A welding torch hangs below the tool flange of a robot. This part links the two, and must put the torch back in the same place after every change. Datum: the tool axis on this part's rear face; y sideways, z up.

- Behind it, on the flange: an insulating disc Ø62 with a central Ø18 bore, 8 mm deep, and a hole at (0, 20) for a Ø6 glass-epoxy dowel, which runs on into the earthed flange.
- Four M6 screws on a 40 mm circle, at 45°, in insulating bushes: Ø8 × 7 mm with a Ø13 × 2 mm collar, under Ø12 washers. They must not touch this part.
- Torch holder, also on the rear face, from z = −52 down, 40 mm wide: M6 threads at (0, −61), (0, −73), (0, −85), and Ø6 pin holes at (−12, −61) and (12, −85). Its lower leg passes in front at z = −100.
- A Ø4 gauge pin passes at radius 37 mm, 255°.
- Moment up to 34 N m.
- Hot, with spatter; 1,500 a year.

Location matters more than strength here, so the part is milled from 6061 bar, with spigot and dowel holes cut in one set-up.

It is a 12 mm plate, 62 mm wide at the flange and tapering to 40 mm at its lower end. It ends at z = −94, 6 mm clear of the holder's leg. Even if the 34 N m bent it flat-wise across the holes at z = −61, about 37 mm of width is left, which gives 38 MPa.

A Ø17.96 spigot, 4 mm long, centres it in the disc, and the glass-epoxy dowel at (0, 20) sets the angle; a steel one would join this part to the earthed flange. The holder gets a round pin at one hole and a diamond pin on a 5 mm shank at the other, so small errors in spacing do not jam it. All three pins are pressed in here.

The bush holes are Ø8.4. Seats of Ø16, sunk 4 mm, leave 8 mm of plate under each collar. The bush is 7 mm long, so it cannot bottom: only its collar bears, and the screw really clamps the plate.

The part in FreeCAD (millimetres):

```python
"""Torch bracket. Its rear face lies on z = 0 and its front looks along +z; x and y here are the brief's y and z."""

import math
import FreeCAD as App
import Part
from FreeCAD import Vector


def polar(radius, angle):
    return radius * math.cos(math.radians(angle)), radius * math.sin(math.radians(angle))


def ring(pcd, count, start=0):
    return tuple(polar(pcd / 2, start + 360 * k / count) for k in range(count))


FIT = 0.04
SCREW_CLEAR = 6.6
BUSH_PLAY = 0.4
DOWEL_TIGHT = 0.02
TOOL_ORIGIN_PIN = 4
NOSE_ORIGIN = polar(37, 255)
FLANGE_PCD = 40
FLANGE_PIN = 6
TORCH_PLATE, TORCH_SPIGOT = 12, 4  # spigot and dowel locate the mount, as ISO 9409-1 asks
BRACKET_SPIGOT = 18
TORCH_BUSH_D, TORCH_BUSH_LENGTH, TORCH_BUSH_FLANGE = 8, 7, 13
TORCH_BUSH_RELIEF = 1  # under each bush, so that only its collar seats
TORCH_BRACKET = ((-31, 31, 30), (-31, -20, 60), (-20, -94, 5), (20, -94, 5), (31, -20, 60), (31, 31, 30))
TOOL_BOLTS = ring(FLANGE_PCD, 4, 45)
HOLDER_BOLTS = ((0, -61), (0, -73), (0, -85))
HOLDER_PINS = ((-12, -61), (12, -85))
TORCH_PIN_SHANK = 5


def outline(corners):
    """The face inside corners (u, v, radius), which run anticlockwise round a convex shape."""
    spots, turns = [Vector(u, v, 0) for u, v, _ in corners], []
    for k, spot in enumerate(spots):
        come, go = spot - spots[k - 1], spots[(k + 1) % len(spots)] - spot
        room = 0.498 * min(come.Length, go.Length)
        come.normalize()
        go.normalize()
        half = come.getAngle(go) / 2
        inward = Vector(0, 0, 1).cross(come + go)
        inward.normalize()
        radius = min(corners[k][2], room / math.tan(half))
        run = radius * math.tan(half)
        turns.append((spot - come * run, spot + inward * (radius * (1 / math.cos(half) - 1)), spot + go * run))
    edges = []
    for (start, middle, end), following in zip(turns, turns[1:] + turns[:1]):
        edges.append(Part.Arc(start, middle, end).toShape())
        edges.append(Part.LineSegment(end, following[0]).toShape())
    return Part.Face(Part.Wire(edges))


def rods(d, z, height, points):
    return [Part.makeCylinder(d / 2, height, Vector(x, y, z)) for x, y in points]


def pin_holes(d, points, lead=0.3):
    """Cutters for holes through the plate, with a lead at the rear face."""
    return [Part.makeCylinder(d / 2, TORCH_PLATE, Vector(x, y, 0)).fuse(
                Part.makeCone(d / 2 + lead, d / 2, lead, Vector(x, y, 0)))
            for x, y in points]


plate = outline(TORCH_BRACKET).extrude(Vector(0, 0, TORCH_PLATE))
spigot = Part.makeCylinder((BRACKET_SPIGOT - FIT) / 2, TORCH_SPIGOT, Vector(0, 0, -TORCH_SPIGOT))
bracket = plate.fuse(spigot).removeSplitter()

cutters = rods(SCREW_CLEAR, 0, TORCH_PLATE, HOLDER_BOLTS)

# dowel holes
cutters += pin_holes(FLANGE_PIN - DOWEL_TIGHT, ((0, FLANGE_PCD / 2), HOLDER_PINS[0]))

# diamond pin hole
cutters += pin_holes(TORCH_PIN_SHANK - DOWEL_TIGHT, HOLDER_PINS[1:])

# bush holes
cutters += rods(TORCH_BUSH_D + BUSH_PLAY, 0, TORCH_PLATE, TOOL_BOLTS)

# bush seats
seat = TORCH_BUSH_LENGTH + TORCH_BUSH_RELIEF
cutters += rods(TORCH_BUSH_FLANGE + 3, seat, TORCH_PLATE - seat, TOOL_BOLTS)

# J6 origin hole: at an axis's zero a gauge pin passes through one link into the next, and the encoder is set.
cutters += pin_holes(TOOL_ORIGIN_PIN, (NOSE_ORIGIN,))

for cutter in cutters:
    bracket = bracket.cut(cutter)

result = bracket.removeSplitter()
Part.show(result)
```
